Please design the post that carries the lifting gear of a laboratory evaporator, 1,000 a year. Heights are in mm above the chassis floor, with the post raised.

It slides in a socket of 25.1 bore whose mouth is 79 up, and needs at least 30 of guidance there. For short tubes it is let down by 45, without touching the floor. A thumb screw from the rear, 62.5 up, has a 3.96 dog whose tip reaches to 11 from the axis. It must stop the post turning, end its travel both ways and clamp it. A rubber ring, 22.5 bore and 1.5 cord, drags in the socket.

The gear housing sits on top: underside 175 up, bore 24.5 and 12 deep, with an M5 set screw from the rear at 181. An 18 mm rack runs down inside the post. A collar of 25.2 bore surrounds it at the cover, 85 up.

The head brings 40 N at 97 forward. The post is in view, and is wiped with ethanol.

The rack has to run inside, so the post is a tube: stainless steel 304, 25 × 3 mm, whose 19 mm bore leaves 0.5 mm round the rack. It is bought with its outside ground to 25 mm, +0/−0.05, because ordinary tube can be 0.1 mm or more oversize, and the socket's 25.1 mm bore has no more play than that. It is sawn to length, turned at both ends, milled and polished. Stainless needs no coating that sliding or ethanol could wear off.

The length is 141 mm. From the bottom of the housing's bore, 187 mm up, it reaches to 46 mm. That keeps 33 mm in the socket, and 1 mm off the floor when lowered.

- The top is turned to 24.47 mm for the housing, with a shallow dimple for the set screw. With about 850 mm³ of section modulus there, 40 × 97 / 850 gives about 5 MPa.
- The keyway is 4 mm wide and 49 mm long: the 45 mm travel plus the dog. Its ends are the stops. At 1.5 mm deep it leaves half the wall.
- The ring's groove, 22.6 mm in diameter, is 5 mm from the lower end, so it stays in the socket throughout the travel.

The model, in OpenSCAD:

```openscad
// Column. Its lower end is at z = 0, which is 46 mm above the chassis floor when raised; +y is the rear.
// COLUMN_Z and CLAMP_Z are heights above the bench, which is 8.5 mm below the chassis floor.

$fn = 96;

FOOT_H = 6;
CHASSIS_T = 2.5;
FLOOR = FOOT_H + CHASSIS_T;
COLUMN_D = 25;
COLUMN_WALL = 3;
COLUMN_L = 141;
COLUMN_DOWN = 45;  // the column stands high for 150 mm tubes, and is let down so far for shorter ones
COLUMN_Z = FLOOR + COLUMN_DOWN + 1;
KEYWAY_W = 4;
KEYWAY_DEPTH = 1.5;
CLAMP_Z = 71;
KEYWAY_AT = CLAMP_Z - COLUMN_Z + COLUMN_DOWN / 2;
KEYWAY_L = COLUMN_DOWN + KEYWAY_W;
DRAG_AT = 5;
DRAG_GROOVE = 22.6;
DRAG_W = 2;
SPIGOT = 12;
SPIGOT_D = 24.5;
SPIGOT_DIMPLE_D = 5.1;
SPIGOT_DIMPLE = 1;  // the housing's set screw stands in line with the keyway

SPIGOT_R = SPIGOT_D / 2 - 0.015;
SPIGOT_FROM = COLUMN_L - SPIGOT - 0.2;
COLUMN_TOP = [
    [COLUMN_D / 2, SPIGOT_FROM],
    [SPIGOT_R, SPIGOT_FROM],
    [SPIGOT_R, COLUMN_L - 0.5],
    [SPIGOT_R - 0.5, COLUMN_L]
];

r = COLUMN_D / 2;
bore = COLUMN_D / 2 - COLUMN_WALL;
eps = 0.01;

module slot(length, width) {
    hull()
        for (side = [-1, 1])
            translate([0, side * (length - width) / 2])
                circle(d = width);
}

module column() {
    difference() {
        rotate_extrude()
            polygon(concat(
                [[bore, 0], [r - 0.5, 0], [r, 0.5]],
                COLUMN_TOP,
                [[bore, COLUMN_L]]
            ));

        // drag groove
        rotate_extrude()
            translate([DRAG_GROOVE / 2, DRAG_AT - DRAG_W / 2])
                square([(COLUMN_D - DRAG_GROOVE) / 2 + eps, DRAG_W]);

        // keyway
        translate([0, r + eps, KEYWAY_AT])
            rotate([90, 0, 0])
                linear_extrude(height = KEYWAY_DEPTH + eps)
                    slot(KEYWAY_L, KEYWAY_W);

        // set screw dimple
        translate([0, r + eps, COLUMN_L - SPIGOT / 2])
            rotate([90, 0, 0])
                cylinder(d = SPIGOT_DIMPLE_D, h = SPIGOT_DIMPLE + eps);
    }
}

column();
```
